Along the top left of a balance's glass draught shield runs this rail. Origin: the pan's axis, level with the posts' tops; x leftward, y rearward, mm. All glass is 3 thick.

Post: x 72.4 to 86.4, y 59 to 86.5; M4 screw from above at (80.7, 81), under a 7.4 mm cap.

Side door: x 87 to 90, top edge z 7.5; slides out rearward.

Top door: 2 N, edge x 75.2, underside z 5, y −86.3 to 98.7; slides 149 rearward without tipping out, and can be drawn right out.

Front pane: carries the rail; to x 86.5, y −86.1 to −83.1, top z 4.6, notch 6.2 square at x 77.

Rear pane: y 87 to 90, to x 76, top z 2.

Rear bar: ends at x 69.8; tab under the rail to x 84.6, y 90.3 to 100, top z −3.5, 2.9 mm screw at (80, 96); pulls 10 N rearward.

Keep x below 60 free for vessels. Ethanol wipes. 4,000 a year.

Two doors run in this rail at right angles to each other, one upright and one flat. I mould it in PBT-GF30, cored from below to walls of about 2 mm. The side door's track opens downward with the tool; the top door's slot opens sideways and needs a slide.

Both tracks give the 3 mm glass at least 0.4 mm of play. They are closed at the front and open at the rear, where the doors come out. The top door lies 5 mm deep on its ledge.

Fully open, that door's middle hangs 55 mm past the rail's end at y 100. Its front edge then presses up with 2 × 55 / 37 = 3 N, half of it on this rail. The roof over the slot runs to y 76, so it still covers the last 13 mm of the door.

A 6 mm deep socket takes the post, with 2.5 mm of plastic under the screw's head. A key 5.8 mm wide enters the front pane's notch. The roof's outer strip runs on to the rear and ends in a small tab.

The model, in build123d:

```python
"""Left rail, drawn as the right one and mirrored. Here z starts at the bench, 324 below the posts' tops, and x points right, so the rail lies at negative x."""

from functools import cache
from math import radians, tan
from build123d import *

GLASS = 3
CUT = Mode.SUBTRACT
UP = (Align.CENTER, Align.CENTER, Align.MIN)
ROOT = 0.8  # radius in the floors of moulded grooves and pockets, and at the roots of ribs
SHIELD_X, SHIELD_Y, DOOR_X, PLAY = 92.5, (-89, 100), 87, 0.2
RIB = 2
DOOR_Y = -86.3
FRONT_PANE_Y, REAR_PANE_Y, REAR_PANE_X = DOOR_Y + PLAY, 87, 76
TRACK_X, FRONT_SLOT, REAR_SLOT = [(at - PLAY, at + GLASS + PLAY) for at in (DOOR_X, FRONT_PANE_Y, REAR_PANE_Y)]
PANE_KEY, PANE_NOTCH = 77, 6.2  # frame and rails key into the front pane's edges
POST_Y = (59, 86.5)
POST = [(86.4, POST_Y[0]), (86.4, POST_Y[1]), (72.4, POST_Y[1]), (72.4, 83), (78.6, POST_Y[0])]
POST_Z = (85.5, 324)
POST_PORT = (80.7, 81)
RAIL_X, RAIL_Z, LID_X, LID_Z = 70, (318, 334.4), 75.2, 329
CEILING, BAR_TOP = RAIL_Z[1] - RIB, LID_Z - 0.4
LID_SLOT_X, ROOF_END, STRIP_X = LID_X + 0.6, 76, 85.2  # behind the roof's end only the strip over the side door runs on
NIB, NIB_H = ((STRIP_X, 92), (89, 99)), 3  # small tab on the strip's end
BAR_SCREW, TAB_T, SOCKET_FLOOR = (80, 96), 2.5, 2.5
CAP_D, CAP_T = 7.4, 1  # a flush cap hides the screw in the post's top
CAP_Z = POST_Z[1] + SOCKET_FLOOR + 4


def block(xs, ys, z0, z1, draft=0.5, r=0, mode=Mode.ADD):
    """A rectangle at z0, drawn to z1; it narrows by the draft, or widens if that is negative."""
    with BuildSketch(Plane.XY.offset(z0), mode=Mode.PRIVATE) as foot:
        with Locations((sum(xs) / 2, sum(ys) / 2)):
            size = abs(xs[1] - xs[0]), abs(ys[1] - ys[0])
            RectangleRounded(*size, r) if r else Rectangle(*size)
    return drawn(foot.sketch.face(), z1 - z0, draft, mode)


def drawn(face, height, draft, mode=Mode.ADD, way=(0, 0, 1)):
    """A flat face drawn out with draft."""
    way = Vector(way) * height
    solid = Solid.extrude(face, way)
    if draft:
        solid = solid.draft([f for f in solid.faces() if abs(f.normal_at().dot(way)) < 1e-6], Plane(face.center(), z_dir=way), draft)
    return solid if mode == Mode.PRIVATE else add(solid, mode=mode)


def hollow(tool, floor, root=ROOT):
    """Cuts a core whose end is rounded."""
    add(tool.fillet(root, tool.edges().filter_by_position(Axis.Z, floor - 0.01, floor + 0.01)), mode=CUT)


def pocket(xs, ys, floor, mouth, r=1):
    """A moulded pocket or groove; r rounds its upright corners."""
    hollow(block(xs, ys, floor, mouth, -0.5, r, Mode.PRIVATE), floor)


def boss(places, d, z0, z1, draft=1.0, mode=Mode.ADD):
    """Round bosses or cored holes, d across at z0, widening toward z1."""
    radii = d / 2, d / 2 + abs(z1 - z0) * tan(radians(draft))
    with Locations(*[(x, y, min(z0, z1)) for x, y in places]):
        if draft:
            Cone(*(radii if z1 > z0 else radii[::-1]), abs(z1 - z0), align=UP, mode=mode)
        else:
            Cylinder(d / 2, abs(z1 - z0), align=UP, mode=mode)


def post_outline(grow=0.0):
    with BuildSketch(mode=Mode.PRIVATE) as outline:
        Polygon(*POST, align=None)
        if grow:
            offset(amount=grow, kind=Kind.INTERSECTION)
        fillet(outline.vertices(), max(1.2 + grow, 0.6))
    return outline.sketch.face()


def post_socket(mouth, floor):
    """It opens into the door's track."""
    drawn(Pos(0, 0, mouth) * post_outline(0.25), floor - mouth, 0.5, CUT)
    block((TRACK_X[0] - 0.6, DOOR_X), (POST_Y[0] + 0.4, POST_Y[1] - 0.4), floor, mouth, -0.5, mode=CUT)


def pane_key(tip, root):
    """It crosses the front pane's groove."""
    half = PANE_NOTCH / 2 - PLAY
    block((PANE_KEY - half, PANE_KEY + half), (FRONT_SLOT[0] - 0.5, FRONT_SLOT[1] + 0.5), root, tip)


def lid_slot(reach=RAIL_X - 1):
    """Room of the top door's edge in the right rail."""
    end = Face.make_rect(200, CEILING - LID_Z, Plane((LID_SLOT_X, DOOR_Y + 100, (CEILING + LID_Z) / 2), x_dir=(0, 1, 0), z_dir=(1, 0, 0)))
    room = drawn(end, LID_SLOT_X - reach, -0.5, Mode.PRIVATE, (-1, 0, 0))
    return room.fillet(LID_SLOT_X - LID_X, room.edges().filter_by(Axis.Y).group_by(Axis.X)[-1])


@cache
def make_right_rail():
    rear, (low, high), web, wall, ledge = SHIELD_Y[1], RAIL_Z, LID_SLOT_X + RIB, TRACK_X[0] - RIB, LID_Z - RIB
    step, skirt = CAP_Z + CAP_T, RAIL_X + 2.2
    with BuildPart() as rail:
        block((RAIL_X, SHIELD_X), SHIELD_Y, low, high, 1, 2)
        fillet(rail.edges().group_by(Axis.Z)[-1], 0.8)
        block(*NIB, high - 1, high + NIB_H, 3, 2)
        fillet(rail.edges().group_by(Axis.Z)[-1], 1.7)
        hollow(block((RAIL_X - 3, STRIP_X - 0.2), (ROOF_END, rear + 3), step, high + 1, -1, 1.5, Mode.PRIVATE), step, 0.5)
        pocket(TRACK_X, (DOOR_Y, rear + 3), CEILING, low, 0)  # track of the side door
        block((RAIL_X - 1, DOOR_X), FRONT_SLOT, BAR_TOP, low, -0.5, mode=CUT)  # it rests on the front pane
        block((RAIL_X - 1, LID_X - 0.3), (FRONT_SLOT[0] + 0.1, FRONT_SLOT[1] - 0.1), LID_Z + 1, BAR_TOP, -0.5, mode=CUT)
        pocket((PANE_KEY + PANE_NOTCH - 1, DOOR_X + 1.5), (FRONT_SLOT[0] + 0.1, FRONT_SLOT[1] - 0.1), CEILING, BAR_TOP, 0)
        pane_key(BAR_TOP - GLASS, LID_Z + 1)
        boss([(PANE_KEY + 0.8, sum(FRONT_SLOT) / 2)], 2, CEILING, BAR_TOP - GLASS, 0.5, CUT)
        add(lid_slot(), mode=CUT)
        for front, back in ((FRONT_SLOT[1] + RIB, -36), (-34, 11), (13, POST_Y[0] - 2.4)):  # coring
            pocket((web, wall), (front, back), CEILING, low)
            pocket((skirt, web + 3), (front + 0.3, back - 0.3), ledge, low)
        post_socket(low, POST_Z[1])
        pocket((web, wall), (POST_Y[0] + RIB, ROOF_END - RIB), CEILING, POST_Z[1])
        pocket((skirt, web - 2.4), (POST_Y[0] - 0.5, POST_PORT[1] + 2), ledge, low)
        block((web - 3.5, web + 0.5), (POST_Y[0] + 6, POST_PORT[1]), POST_Z[1], low, -0.5, mode=CUT)
        block((skirt + 0.1, REAR_PANE_X + 0.3), (POST_PORT[1], REAR_PANE_Y + 1), POST_Z[1], low, -0.5, mode=CUT)
        pocket((web + 0.4, wall - 0.2), (POST_Y[1] + 1.8, BAR_SCREW[1] - 2.8), step - RIB, low)
        pocket((DOOR_X + 0.3, DOOR_X + GLASS - 0.5), (NIB[1][0] + RIB, NIB[1][1] - RIB), high + 0.5, CEILING)
        boss([POST_PORT], CAP_D, POST_Z[1] + SOCKET_FLOOR, step, 0.5, CUT)
        boss([POST_PORT], 4.5, low, step, 0, CUT)
        pocket((RAIL_X - 3, REAR_PANE_X + 0.5), REAR_SLOT, BAR_TOP - RIB, low, 0)
        block((RAIL_X - 1, wall), (REAR_SLOT[1] - 0.5, rear + 1), low + TAB_T, low, -0.5, mode=CUT)  # seat of the rear bar
        pocket((skirt, web - 1), (REAR_SLOT[1] + RIB, rear - 2.4), ledge, low)
        boss([BAR_SCREW], 2.3, step - RIB, low, 0.5, CUT)
    return rail.part


result = mirror(make_right_rail(), Plane.YZ)
```
